At the lower end of a countershaft, one screw clamps a belt wheel and everything above it against the shaft's head. This piece passes the screw's pull to the wheel.

- The shaft is 10 mm across, has an M4 thread, and ends 0.5 mm inside the wheel's face.
- The wheel's flat hub face is 22 mm across. Its bore is 10 mm, with a keyway that reaches 6.4 mm from the axis.
- The screw has a 7 mm head, 4 mm high, and is tightened to 4 kN. The clamp must stay tight under reversing torque.
- A casting's floor lies 10 mm below the wheel's face; leave at least 1.5 mm above it for the whole stack.
- It turns at up to 1,100 rpm in a closed, dry housing.
- 1,000 a year.

The screw's head is smaller than the shaft, so the washer has to bridge the bore and bend as little as possible. I make it 20 mm across, which covers bore and keyway and stays inside the 22 mm hub face, and 3 mm thick with a 4.5 mm hole.

The head presses at about 2.9 mm radius and the wheel pushes back at about 7.5 mm. Across a diameter that bends the washer with 4,000 × 4.6 / π = 5,900 N mm. The section left beside the hole, 15.5 x 3 mm, then sees about 250 MPa, which C45 carries. At 2 mm thick it would be 570 MPa, and the washer would dish and lose the clamp.

Washer and head together take 7 mm, which leaves 3 mm above the floor. It is turned from bar in one chucking, so its faces are parallel, with 0.3 mm chamfers, and then blackened.

The model, in CadQuery:

```python
"""Counter washer."""

import cadquery as cq

CLEAR = {3: 3.4, 4: 4.5, 5: 5.5, 6: 6.6, 8: 9}
COUNTER_WASHER = (20, 3, 4)
WASHER_EDGE = 0.3


def end_washer(d, thickness, m):
    return (
        cq.Workplane("XY")
        .circle(d / 2)
        .extrude(thickness)
        .faces("<Z or >Z")
        .edges()
        .chamfer(WASHER_EDGE)
        .faces(">Z")
        .workplane(origin=(0, 0, thickness))
        .hole(CLEAR[m])
    )


result = end_washer(*COUNTER_WASHER)
```
